Two circuit boards lie edge to edge at the same height, 0.2 mm apart. One data line has to cross from one to the other. Each board is 1.6 mm thick and has a plated 1 mm hole for the line; the two holes are 6 mm apart across the joint.

The current is a few milliamperes. The boards warm up in use and vibrate with the drone that carries them, so the link mustn't strain its solder joints. A bare supply wire of 1.5 mm runs parallel, 6 mm away. There is 15 mm of free height above the boards and 5 mm below.

We fit 3,200 of these a year.

At a few milliamperes, the hole decides the wire and not the current. Copper wire of 0.8 mm leaves 0.1 mm all round for solder. It is bent to a U and tinned, which is cheap at 3,200 a year and needs no connector.

The legs are 6 mm apart. They reach 1 mm below the boards, enough for a solder fillet on the underside. The back of the U stands 2 mm clear above the boards, so the wire can flex when the boards move, where a flat link would pull on its joints.

The bends have a radius of 2 mm, two and a half times the wire's diameter. They begin 0.4 mm above the boards, so the legs are straight inside the holes. The U stays in one plane and keeps its distance from the supply wire.

CAD program (build123d, mm):

```python
"""Bus bridge."""

from build123d import *

BRIDGE_SPAN = 6
BRIDGE_BEND = 2
BRIDGE_LEG = 5
BUS_WIRE = 0.8
d = BUS_WIRE

with BuildPart() as bridge:
    with BuildLine(Plane.YZ) as path:
        FilletPolyline((-BRIDGE_SPAN / 2, 0), (-BRIDGE_SPAN / 2, BRIDGE_LEG), (BRIDGE_SPAN / 2, BRIDGE_LEG), (BRIDGE_SPAN / 2, 0), radius=BRIDGE_BEND)
    with BuildSketch():
        with Locations((0, -BRIDGE_SPAN / 2)):
            Circle(d / 2)
    sweep(path=path.wire())

result = bridge.part
```
